Front panel for a driving base, carrying an emergency stop, a navigation camera and a work lamp. The datum is the chassis's flat front wall; heights are from the ground, widths from the middle.

- The wall offers M5 threads at ±180 mm, heights 456 and 498 mm.
- Stop button: 22.3 mm hole, 32 mm deep behind the panel's face, plus its plug and cable bend. A palm may strike it with 200 N.
- Camera: body 114 x 28 x 24 mm behind the panel, window frame 83.4 x 23.4 mm, M3 threads at ±52 and ±9 mm from its middle.
- Lamp: 68 x 24 mm, mounted in front, two M3 screws 52 mm apart, 9 mm cable boss in the middle.
- All three face forward, side by side.
- Room: up to 100 mm ahead of the wall, 390 mm wide, top below 520 mm.
- Rain, spray, knocks from canes. 24 a year.

The deepest unit decides the shape. The stop button needs 32 mm plus a plug, so the face has to stand well off the wall. I fold one strip into a hat: a face 294 mm wide, two sides, and two flanges that take the M5 screws. The face stands 75 mm ahead of the wall, which leaves about 40 mm behind the button for plug and cable.

The sheet is 3.04 mm 5052 aluminium, which bends well and stands wet use under powder coat. With 200 N on the button, 51 mm from one side of the 294 mm face, the moment is 8.4 N m. At the button's hole 48 mm of the 70 mm height remains, so the stress is about 115 MPa against a yield near 190.

All openings are cut by laser before folding. The lamp's screws go into M3 threads in the sheet, so no nuts have to be held behind the lamp. The flange holes are 6.6 mm to absorb folding error.

CAD program (build123d, mm):

```python
"""Base panel. y = 0 is the front of its face and y runs rearward, so the chassis's front wall lies at y = 75; x is the width from the middle, z the height from the ground."""

import math
from build123d import *

def both(half, about=0):
    return about - half, about + half


def grid(us, vs):
    return [(u, v) for u in us for v in vs]


BRACKET_SHEET = 3.04
CLEAR = {2: 2.4, 2.5: 2.9, 3: 3.4, 4: 4.5, 5: 5.5, 6: 6.6, 8: 9, 10: 11}
CHASSIS_END = 335
FASCIA_Y, FASCIA_HALF, FASCIA_Z = -410, 147, (442, 512)
FASCIA_SCREWS = grid(both(180), (456, 498))
FASCIA_ROW = 484
FASCIA_STOP_X, NAV_CAMERA_X, LAMP_X = -96, -2, 98
NAV_SCREWS = grid(both(52), both(9))
LAMP_SCREWS = grid(both(26), [0])
STOP_HOLE = 22.3  # IEC 60947-5-1 panel hole
CUT = Mode.SUBTRACT
UP = (0, 0, 1)
RIGHT = (1, 0, 0)
REAR = (0, 1, 0)
WAYS = {"x": RIGHT, "y": REAR, "z": UP}


def square_to(axis, level):
    """The sketch plane at that level: (x, y) square to z, (x, z) square to y, (y, z) square to x."""
    return {"x": Plane.YZ.offset(level), "y": Plane.XZ.offset(-level), "z": Plane.XY.offset(level)}[axis]


def outline(corners, plane=Plane.XY, r=0):
    """A polygon; a third number at a corner is its radius."""
    radii = {tuple(c[:2]): c[2] if len(c) > 2 else r for c in corners}
    with BuildSketch(plane) as sketch:
        Polygon(*radii, align=None)
        for radius in sorted(set(radii.values()) - {0}):
            fillet([v for v in sketch.vertices() if any(math.dist((v.X, v.Y), p) < 1e-5 for p in radii if radii[p] == radius)], radius)
    return sketch.sketch


def pad(corners, span, axis="z", r=0, mode=Mode.ADD):
    extrude(outline(corners, square_to(axis, min(span)), r), max(span) - min(span), dir=WAYS[axis], mode=mode)


def boss(d, span, at=((0, 0),), axis="z", mode=Mode.ADD):
    with BuildSketch(square_to(axis, min(span))) as sketch:
        with Locations(*at):
            Circle(d / 2)
    extrude(sketch.sketch, max(span) - min(span), dir=WAYS[axis], mode=mode)


def holes(d, span, at=((0, 0),), axis="z"):
    boss(d, span, at, axis, CUT)


def oblong(length, width, span, at=((0, 0),), axis="z", turn=0, mode=CUT):
    with BuildSketch(square_to(axis, min(span))) as sketch:
        with Locations(*at):
            SlotOverall(length, width, rotation=turn)
    extrude(sketch.sketch, max(span) - min(span), dir=WAYS[axis], mode=mode)


def folded(line, t, r, span, axis):
    """Sheet of thickness t that lies to the left of a line of right-angled corners, bent with the inner radius r."""
    ways = [(Vector(*b) - Vector(*a)).normalized() for a, b in zip(line, line[1:])]
    near, far = [], []
    for k, p in enumerate(line):
        before, after = ways[max(k - 1, 0)], ways[min(k, len(ways) - 1)]
        turn = round(before.cross(after).Z)
        across = (before + after if turn else before) * t
        near.append((*p, {1: r + t, -1: r, 0: 0}[turn]))
        far.append((p[0] - across.Y, p[1] + across.X, {1: r, -1: r + t, 0: 0}[turn]))
    pad(near + far[::-1], span, axis)


back = -CHASSIS_END - FASCIA_Y - BRACKET_SHEET
face = (0, BRACKET_SHEET)
with BuildPart() as panel:
    folded([(-190, back), (-FASCIA_HALF, back), (-FASCIA_HALF, 0), (FASCIA_HALF, 0), (FASCIA_HALF, back), (190, back)], BRACKET_SHEET, 3.5, FASCIA_Z, "z")
    holes(STOP_HOLE, face, [(FASCIA_STOP_X, FASCIA_ROW)], "y")
    oblong(84, 24, face, [(NAV_CAMERA_X, FASCIA_ROW)], "y")
    holes(CLEAR[3], face, [(NAV_CAMERA_X + u, FASCIA_ROW + v) for u, v in NAV_SCREWS], "y")
    holes(3, face, [(LAMP_X + u, FASCIA_ROW) for u, _ in LAMP_SCREWS], "y")
    holes(10, face, [(LAMP_X, FASCIA_ROW)], "y")
    holes(CLEAR[6], (back, back + BRACKET_SHEET), FASCIA_SCREWS, "y")

result = panel.part
```
